- Hides a ring of twelve countersunk M5 screws round the end of a robot's forearm, and leaves the surface smooth for wiping.
- Seat: a cylinder of 102 mm, 17 mm wide, from the forearm's end face to a shoulder. The skin beyond the shoulder is 104 mm.
- The screw heads lie 0.4 mm below the seat, centred 10.5 mm from the end face.
- Past the end face is a 3 mm seam, and then a link that turns against this one; nothing may stick out into it.
- It carries no load, but must come off and go on again when the joint is serviced, with the arm still together.
- Indoors, wiped with disinfectant.
- Quantity: 40 a year.

With the arm together, a closed ring can't be slipped on. This is an open one: a strip with a 0.6 mm slit, wound round the seat and held by adhesive transfer tape, 0.05 mm thick.

The seat is 1 mm below the skin, so the strip is 1 mm thick and finishes flush at 104 mm, but for the 0.05 mm of tape under it; a thick foam tape would leave an edge. It is 16.4 mm wide, which leaves 0.3 mm at the shoulder and keeps it 0.3 mm back from the seam.

ABS suits the thickness. Even opened out flat, a 1 mm strip from a 103 mm ring strains by only 1/103, about 1 %, so it can be peeled off and refitted. It also takes paint to match the casting.

At 40 a year a mould isn't worth having. The strip is straight, so it is cut from 1 mm sheet on a guillotine; a laser would melt the edges of ABS and give off poisonous fumes. Then it is rolled hot to its diameter, so that it lies on the seat without pulling at its ends.

CAD program (CadQuery, mm):

```python
"""Forearm trim."""

import math
import cadquery as cq

TRIM_T, TRIM_PLAY = 1, 0.3  # the flush bands that hide the links' screws

skin = 104  # housing
radial = (5, 10.5)  # screws into the sensor's rim: thread, distance from the link's mouth
trim = (0, math.ceil(radial[1] + 1.12 * radial[0] + TRIM_PLAY))  # from and to which depth a band covers its screws

band = (
    cq.Workplane("XY")
    .workplane(offset=-trim[0] - TRIM_PLAY)
    .circle(skin / 2)
    .circle(skin / 2 - TRIM_T)
    .extrude(trim[0] - trim[1] + 2 * TRIM_PLAY)
    .cut(cq.Workplane("XY").box(skin, 2 * TRIM_PLAY, 2 * trim[1], centered=(False, True, True)))
)

result = band
```
